This cover closes the top of a robotic mower between its outer shell and its controls, outdoors in sun and rain, and carries only the touch of hands; 50,000 are needed a year. Measured from the ground under the rear axle, with x toward the tail, it fills a shell opening of 455 × 219 mm (x −343 to 111) and rests on two shelves at z 190, which take screws from below at (−190, ±91), (−85, ±92) and (20, ±84). A console about 351 × 121 mm (x −308 to 44) and a 15 × 21 mm rain sensor at x 65 pass up through it, and fingers must get round a dial of 87 mm diameter at x −95 that rises to z 231.

Sun and a visible face call for ASA, moulded with a 2.5 mm wall. The top is sunk into a long dish, so that the controls needn't stand high above the mower. Beside the dial the dish climbs from about z 205 at the console's edge, 62 mm off the middle, to about 226 at 97 mm. That leaves a hand over 50 mm between the dial's grip and the rim.

Six bosses run from the skin down to the shelves and take thread-forming screws from below, so no screw shows. Each boss is about 2.8 mm thick where it meets the 2.5 mm skin, against the usual 1.5 mm, and under a plain skin would leave a sink mark in the visible face. So a groove 0.8 mm deep and 2 mm wide runs in the skin's underside round the foot of each boss, and the pin that cores its hole runs 0.8 mm into the skin. On the slope of the dish the largest ball that fits into the plastic there falls from about 3.6 mm to 3.2 mm, so a faint mark may remain. The sides lean 0.6° for the mould, and the gap to the shell is about 0.9 mm at the shelves. Round the console the gap is about 1.4 mm, which lets rain drain out of the dish. The upper edge is rounded by 2 mm.

The model, in CadQuery:

```python
"""Top surround."""

import math
import cadquery as cq
from cadquery import Edge, Solid, Vector, Wire

DRAFT = 1.0
THIN = 2.5  # covers and small mouldings
FINE_DRAFT = 0.6  # ribs, bores and sliding faces
BIG_SCREW = 3.9  # thread-forming screws of the housing
SMALL_SCREW = 2.9  # of boards and shield
PILOT = {BIG_SCREW: 3.1, SMALL_SCREW: 2.3}
BOSS = {BIG_SCREW: 8.0, SMALL_SCREW: 6.4}
SHELF = (-225, 45, 76, 190)  # carries the surround: from x, to x, inner y, top z
SEAM_PLAN = [(-343, 0), (-342, 30), (-339, 56), (-331, 73), (-313, 82), (-280, 89), (-225, 98), (-150, 106), (-80, 109), (-20, 106), (35, 97), (72, 88), (93, 79), (104, 63), (109, 35), (111, 0)]
SEAM_FOOT = 165
SURROUND_BLEND = 2
SURROUND_Y = 120
SURROUND_ROWS = [(-360, 184, 169), (-305, 205, 195), (-240, 219, 210), (-175, 226, 219), (-110, 229, 223), (-50, 229, 223), (0, 228, 221), (45, 221, 213), (85, 209, 201), (125, 192, 184)]  # x, crown z, z at SURROUND_Y
DISH_ROWS = [(-330, 207, 46, 56, 214), (-305, 198, 52, 68, 208), (-270, 197, 57, 79, 211), (-220, 199, 58, 87, 218), (-150, 201, 57, 95, 225), (-80, 201, 57, 98, 226),
             (-20, 201, 54, 96, 225), (20, 201, 47, 90, 222), (50, 202, 40, 79, 217), (72, 206, 36, 65, 215), (92, 217, 34, 52, 223)]
SCOOP_PLAN = [(-292, 56, 12), (-250, 70, 60), (-146, 80, 14), (-118, 50, 10)]
SCOOP_Z = 195
SCOOP_LEAN = 15
SURROUND_HEM = [(-360, 176), (-290, 184), (-240, SHELF[3]), (55, SHELF[3]), (125, 166)]
SURROUND_SCREWS = [(-190, 91), (-85, 92), (20, 84)]
SINK_RELIEF = (0.8, 2)  # groove in the skin round the foot of each boss, against sink marks: depth, width
CONSOLE_PLAN = [(-309, 51, 6), (-262, 61, 80), (-40, 62, 80), (2, 54, 40), (45, 28, 6)]
RAIN = (65, 15, 21, 207)  # x, length, width, top z


def tan(degrees):
    return math.tan(math.radians(degrees))


def both(points):
    """Each place and its mirror image on the other flank."""
    return [(x, side * y) for x, y in points for side in (-1, 1)]


def at(places, shape):
    return cq.Workplane("XY").pushPoints(places).eachpoint(lambda loc: shape.val().moved(loc))


def turned(points):
    """An outline (r, z), turned about Z."""
    return cq.Workplane("XZ").polyline(points).close().revolve(360, (0, 0, 0), (0, 1, 0))


def post(d, root, tip, draft=DRAFT):
    """A round post or core pin of diameter d at its tip, which thickens toward its root."""
    return turned([(0, root), (d / 2 + abs(tip - root) * tan(draft), root), (d / 2, tip), (0, tip)])


def pilot(screw, mouth, floor):
    """The cored hole for a thread-forming screw, with its lead-in."""
    r, way = PILOT[screw] / 2, math.copysign(1, floor - mouth)
    return turned([(0, mouth), (r + 0.4, mouth), (r, mouth + 0.6 * way), (r - (abs(floor - mouth) - 0.6) * tan(0.52), floor), (0, floor)])


def shifted(points, offsets):
    """A chain of points, each of its sides moved to the right by its offset."""
    ways = [(Vector(b) - Vector(a)).normalized() for a, b in zip(points, points[1:])]
    moves = [Vector(w.y, -w.x) * d for w, d in zip(ways, offsets)]
    out = [Vector(points[0]) + moves[0]]
    for p, u, v, m, n, d, e in zip(points[1:], ways, ways[1:], moves, moves[1:], offsets, offsets[1:]):
        turn = u.cross(v).z
        if d == e or abs(turn) < 0.15:
            out.append(Vector(p) + (m + n) * (1 / (1 + u.dot(v))))
        else:
            out.append(Vector(p) + m + u * ((n - m).cross(v).z / turn))
    return [*out, Vector(points[-1]) + moves[-1]]


def outline(plan, inset=0.0, z=0.0):
    """The whole outline of a plan with straight sides and round corners."""
    ring = [*plan, *((x, -y, r) for x, y, r in plan[::-1])]
    corners = shifted([p[:2] for p in (ring[-1], *ring, ring[0])], [inset] * (len(ring) + 1))[1:-1]
    arcs = []
    for k, (corner, (_, _, radius)) in enumerate(zip(corners, ring)):
        u, v = ((corners[j % len(ring)] - corner).normalized() for j in (k - 1, k + 1))
        half, r, corner = u.getAngle(v) / 2, max(radius - inset, 0.5), corner + Vector(0, 0, z)
        reach = r / math.tan(half)
        arcs.append((corner + u * reach, corner + (u + v).normalized() * (r / math.sin(half) - r), corner + v * reach))
    edges = []
    for a, b in zip(arcs, [*arcs[1:], arcs[0]]):
        edges += [Edge.makeThreePointArc(*a), Edge.makeLine(a[2], b[0])]
    return Wire.assembleEdges(edges)


def slab(plan, levels):
    """That outline lofted through levels (z, inset)."""
    return cq.Workplane(obj=Solid.makeLoft([outline(plan, inset, z) for z, inset in levels], True))


def oblong(length, width, radius, x=0.0):
    return [(x - length / 2, width / 2, radius), (x + length / 2, width / 2, radius)]


def pad(length, width, radius, z0, z1, draft=DRAFT, x=0.0):
    """A rounded block or pocket of that size at z0, which narrows by its draft toward z1."""
    return slab(oblong(length, width, radius, x), sorted([(z0, 0), (z1, abs(z1 - z0) * tan(draft))]))


def flowing(half, levels):
    """A smooth symmetric outline through its half (x, y), lofted through levels (z, inset)."""
    knots = [0.0]
    for a, b in zip(half, half[1:]):
        knots.append(knots[-1] + math.dist(a, b))
    ends = [Vector(0, 1, 0), Vector(0, -1, 0)]
    curve = Edge.makeSpline([Vector(p) for p in half], tangents=ends, parameters=knots, scale=False)
    ways = [curve.tangentAt(k, mode="parameter") for k in knots]
    wires = []
    for z, inset in levels:
        points = [Vector(x + w.y * inset, y - w.x * inset * bool(y), z) for (x, y), w in zip(half, ways)]
        right = Edge.makeSpline(points, tangents=ends, parameters=knots, scale=False)
        wires.append(Wire.assembleEdges([right, right.mirror("XZ")]))
    return cq.Workplane(obj=Solid.makeLoft(wires, True))


def sculpted(stations, blends, wall, close_z):
    """A loft along X through stations (x, [(y, z), ...]) whose corners are blended, lowered by wall and closed at close_z."""
    wires = []
    for k, (x, points) in enumerate(stations):
        (xa, before), (xb, after) = stations[max(k - 1, 0)], stations[min(k + 1, len(stations) - 1)]
        offsets = []
        for j, (a, b) in enumerate(zip(points, points[1:])):
            drift = (Vector(after[j]) + Vector(after[j + 1]) - Vector(before[j]) - Vector(before[j + 1])) * (1 / (2 * (xb - xa)))
            offsets.append(wall * math.hypot(1, drift.cross((Vector(b) - Vector(a)).normalized()).z))
        chain = [Vector(x, p.x, p.y) for p in shifted(points, offsets)]
        edges, start = [], chain[0]
        for a, b, c, share in zip(chain, chain[1:], chain[2:], blends):
            first, last = b + (a - b) * share[0], b + (c - b) * share[1]
            edges += [Edge.makeLine(start, first), Edge.makeBezier([first, b, last])]
            start = last
        rest = [start, chain[-1], Vector(x, chain[-1].y, close_z), Vector(x, chain[0].y, close_z), chain[0]]
        wires.append(Wire.assembleEdges(edges + [Edge.makeLine(a, b) for a, b in zip(rest, rest[1:])]))
    return cq.Workplane(obj=Solid.makeLoft(wires))


def crowned(crown, z):
    """Height of the corner whose blend gives that crown between two shoulders at z."""
    return z + (crown - z) / 0.55


def seam(inset, lean):
    """The outline that parts surround and shell, leaning inward by lean."""
    return flowing(SEAM_PLAN, [(SEAM_FOOT, inset), (SEAM_FOOT + 80, inset + 80 * tan(lean))])


def surround_body(wall=0.0):
    """The surround as a solid, with its dish and the scoop beside the front of the console; with wall, the room under it."""
    stations = [(x, [(-SURROUND_Y, z), (0, crowned(top, z)), (SURROUND_Y, z)]) for x, top, z in SURROUND_ROWS]
    top = sculpted(stations, [(0.95, 0.95)], wall, 150)
    stations = []
    for x, floor, a, b, rim in DISH_ROWS:
        y, z = b + (b - a) * 0.4, rim + (rim - floor) * 0.4
        stations.append((x, [(-y, z), (-a, floor), (a, floor), (y, z)]))
    dish = sculpted(stations, [(0.3, 0.15), (0.15, 0.3)], wall, 260)
    scoop = slab(SCOOP_PLAN, [(SCOOP_Z - wall, -0.8 * wall), (SCOOP_Z - wall + 40, -0.8 * wall - 40 * tan(SCOOP_LEAN))])
    body = top.intersect(seam(wall, FINE_DRAFT))
    if not wall:
        # the edges along which the two drafted sides end
        body = body.edges().filter(lambda e: e.Center().z > SEAM_FOOT + 5 and abs(e.Center().y) > 0.5).fillet(SURROUND_BLEND)
    return body.cut(dish).cut(scoop)


def surround_hem():
    """All that lies below the hem, drawn as a side outline (x, z)."""
    points = [*SURROUND_HEM, (SURROUND_HEM[-1][0], 130), (SURROUND_HEM[0][0], 130)]
    return cq.Workplane("XZ").polyline(points).close().extrude(300, both=True)


x, length, width, top = RAIN
boss = post(BOSS[BIG_SCREW] - 0.4, 240, SHELF[3], FINE_DRAFT).cut(pilot(BIG_SCREW, SHELF[3], 241))
deep, wide = SINK_RELIEF
room = surround_body(THIN)
fields = at(both(SURROUND_SCREWS), post(BOSS[BIG_SCREW] - 0.4 + 2 * wide, SHELF[3], 240, FINE_DRAFT))
reliefs = room.translate((0, 0, deep)).intersect(fields)
surround = (
    surround_body()
    .cut(room.union(reliefs).cut(at(both(SURROUND_SCREWS), boss)))  # the bosses' holes run into the skin as deep as the grooves
    .cut(surround_hem())
    .cut(slab(CONSOLE_PLAN, [(180, 0.3), (230, -0.6)]))
    .cut(pad(length + 2.4, width + 2.4, 5, 215, 195, x=x))
)

result = surround
```
